Under the black top panel of a robot's shoulder sits a status lamp board, and this part carries it, two flat aerials and the screws of the panel's frame. Measured from the board's centre, the shoulder's 3 mm skin ends at x = 29 mm and is cut away from there to x = -48 mm between y = -96 and 96 mm, and the part lies against the skin's underside, the datum for heights; the panel's underside is 8 mm above that, and a light guide glued to it over the lamps, 64 mm across, hangs 3.5 mm lower. The frame's 2.9 mm tapping screws come down at (12, ±107) and (-59, ±45) and reach 8 mm below the datum, the 80 x 80 mm board has its holes at (±35, ±35), the aerials lie at (-10, ±76), and a hand may press the panel with 20 N; 150 are needed a year.

The part bridges an opening and gathers eight screw points and four supports at different heights. At 150 a year, that suits sintered PA12, which needs no tool and takes tapping screws.

A 3 mm plate, 97 x 236 mm, laps about 21 mm under the skin at the front and both sides, which gives the glue its area. A square patch widens it under the board, and a 50 mm hole opens its middle.

Each screw point has an 8 mm boss, 10 mm deep, with a 2.3 mm hole. The frame's screws end inside it.

Four posts rise 7.5 mm through the opening and end 0.5 mm under the panel. A pressed panel lands on them and not on the lamps. If it sags further, plate and board go down with it, so the gap over the lamps remains.

The part in FreeCAD (millimetres):

```python
"""Panel carrier. Bonded under the shoulder's skin; takes the screws of the panel's frame (the bezel), the lamp board and the aerials."""

import FreeCAD as App
import Part
from FreeCAD import Vector

WALL = 3
PANEL_X = -67
PANEL_HALF = 116
PANE_T = 3
BEVEL_DEEP = 8
SPLIT_X = 30
PILOT = 2.3
BOARD_EDGE = 5
PANEL_BOARD = (80, 80)
RIB_T = 3
BEZEL_SCREWS = [(12, 107), (12, -107), (-59, 45), (-59, -45)]


def four(x, y, about=(0, 0)):
    return [(about[0] + i * x, about[1] + j * y) for i in (-1, 1) for j in (-1, 1)]


def board_holes(size, about=(0, 0)):
    return four(size[0] / 2 - BOARD_EDGE, size[1] / 2 - BOARD_EDGE, about)


def holes(points, d, height):
    """Round cylinders from z = 0, up or down by height."""
    return [Part.makeCylinder(d / 2, abs(height), Vector(x, y, min(0, height))) for x, y in points]


def rounded_plate(x, y, radius, about=(0, 0)):
    """A plate under z = 0 with rounded corners."""
    plate = Part.makeBox(x, y, RIB_T, Vector(about[0] - x / 2, about[1] - y / 2, -RIB_T))
    corners = [e for e in plate.Edges if e.BoundBox.ZLength > RIB_T / 2]
    return plate.makeFillet(radius, corners)


bosses = [*BEZEL_SCREWS, *board_holes(PANEL_BOARD)]
carrier = rounded_plate(SPLIT_X - PANEL_X, 2 * PANEL_HALF + 4, 30, ((PANEL_X + SPLIT_X) / 2 - 2, 0))
carrier = carrier.fuse(rounded_plate(PANEL_BOARD[0] + 4, PANEL_BOARD[1] + 4, 6)).removeSplitter()
carrier = carrier.cut(holes([(0, 0)], 50, -RIB_T))
carrier = carrier.fuse(holes(bosses, 8, -10)).removeSplitter()
carrier = carrier.cut(holes(bosses, PILOT, -10))
posts = holes(four(20, 50, (-10, 0)), 8, BEVEL_DEEP + WALL - PANE_T - 0.5)  # keep a pressed panel off the lamps
carrier = carrier.fuse(posts).removeSplitter()

result = carrier
Part.show(result)
```
